Please design the soft landing for a prosthetic knee that swings straight. A hard stop carries the body's load; this part only has to take the knock just before it, on every step for up to three million steps.

It stands in a round-ended window through the hard stop, 8.0 mm long (y) and 4.4 mm wide (x), on a flat steel floor. Take the centre of that floor as datum, with z up. A round aluminium nose of radius 11.9 mm comes down on it. The nose's axis runs along y, at x = −1.7. First contact should come with the axis at z = 14.9, and the hard stop halts it at z = 14.6.

The place is damp and meets sweat. Each knee has two windows, so 2,000 pieces a year.

The travel is given: 0.3 mm between first touch and the hard stop. The part is 3.0 to 3.6 mm high, so it is squeezed by about a tenth, which a polyurethane of 90 Shore A stands repeatedly. It must be a polyether grade, as the polyester kind breaks down in damp and sweat.

Rubber doesn't shrink in volume, so it needs room at the sides. The outline is 7.6 × 4 mm with round ends, 27 mm² in area. Squeezed by a tenth it swells to 30 mm², and the window has 31 mm². It stays confined without jamming.

The top is hollowed to the nose's radius of 11.9 mm, so the whole face meets the nose at once and no edge takes the blow first. The flat foot can be bonded to the steel floor. The part has no undercuts, so a simple injection mould serves for TPU.

The part in FreeCAD (millimetres):

```python
"""Extension buffer. It stands on z = 0, and its top follows the block's nose."""

import FreeCAD as App
import Part
from FreeCAD import Vector

KNEE = (-13, 154)
PIVOT = (29.5, 4.5)
NOSE_R = 12.3  # a neighbour's radius; the nose that lands on the buffer has 0.4 less
LEDGE_Z = 143.3
STOP_LENGTH = 35
SHIM_T = 0.3  # thickness of the steel floor; the buffer's height is worked out from it, so leave it at 0.3
BUFFER_X = 18.2
BUFFER_SIZE = (7.6, 4)
BUFFER_GIVE = 0.3
BLOCK_NOSE_R = NOSE_R - 0.4
STOP_Z = LEDGE_Z + SHIM_T
SADDLE_AXIS = (KNEE[0] + PIVOT[0], KNEE[1] + PIVOT[1] - STOP_Z - BUFFER_GIVE)


def buffer_outline():
    length, width = BUFFER_SIZE
    r = width / 2
    v = (length - width) / 2
    edges = [
        Part.LineSegment(Vector(r, -v, 0), Vector(r, v, 0)).toShape(),
        Part.Arc(Vector(r, v, 0), Vector(0, v + r, 0), Vector(-r, v, 0)).toShape(),
        Part.LineSegment(Vector(-r, v, 0), Vector(-r, -v, 0)).toShape(),
        Part.Arc(Vector(-r, -v, 0), Vector(0, -v - r, 0), Vector(r, -v, 0)).toShape(),
    ]
    return Part.Face(Part.Wire(edges))


buffer = buffer_outline().extrude(Vector(0, 0, 6))
nose = Part.makeCylinder(
    BLOCK_NOSE_R,
    2 * STOP_LENGTH,
    Vector(SADDLE_AXIS[0] - BUFFER_X, -STOP_LENGTH, SADDLE_AXIS[1] + BUFFER_GIVE),
    Vector(0, 1, 0),
)

result = buffer.cut(nose).removeSplitter()
Part.show(result)
```
